Two posts hang the back of a battery tray under an aircraft's centre plate. The plate is 1.52 mm thick and the tray 3 mm, and 92 mm lies between the plate's underside and the tray's top. Both have a 3.2 mm hole on the post's axis, reachable from the far side.

Each post is 47 mm from the centre line. The battery's side is at 38.5 mm, with a strap 1.2 mm thick round it. In a hard landing a post is pulled with 27 N, and the pack also sways a little. The airframe's usual screw is 8 mm long. Make 40 a year, as light as is sensible.

Strength hardly matters here: 27 N on what is left round an M3 thread, 24.6 mm2, is about 1 MPa. The thread sets the diameter instead. Bright 6061-T6 bar of 6.35 mm leaves 1.7 mm of wall round it, needs no turning on the outside, and weighs 8 g. It stands 4 mm clear of the strap.

The post is parted off at 92 mm and tapped M3 at both ends. An 8 mm screw enters 6.5 mm through the plate and 5 mm through the tray, so I tap 8 mm deep and no screw reaches the end of its thread before it clamps. Square faced ends matter more than anything else, because they keep the post upright and the tray level. The edges are chamfered 0.3 mm.

The part in CadQuery (millimetres):

```python
"""Tray post."""

import cadquery as cq

LOWER_Z = 422
POST_D, POST_THREAD = 6.35, 8
FRAME_T = 3
TRAY_Z = 327
TRAY_TOP = TRAY_Z + FRAME_T
TRAY_POST_L = LOWER_Z - TRAY_TOP

TAP_DRILL = {2: 1.6, 2.5: 2.05, 3: 2.5, 4: 3.3, 5: 4.2}
TAP_RUN_OUT = 1.5


def tapped_hole(d, depth):
    """The room of a blind thread that goes down from z = 0, with its drilled end."""
    core, end = TAP_DRILL[d] / 2, depth + TAP_RUN_OUT
    return (
        cq.Workplane("XZ")
        .polyline([(0, 0), (d / 2, 0), (d / 2, -depth), (core, -depth), (core, -end), (0, -end - 0.6 * core)])
        .close()
        .revolve(360, (0, 0, 0), (0, 1, 0))
    )


d = POST_D
length = TRAY_POST_L
thread = 3
depth = POST_THREAD

hole = tapped_hole(thread, depth)

post = (
    cq.Workplane("XY")
    .circle(d / 2)
    .extrude(length)
    .edges("%CIRCLE")
    .chamfer(0.3)
    .cut(hole.translate((0, 0, length)))
    .cut(hole.rotate((0, 0, 0), (1, 0, 0), 180))
)

result = post
```
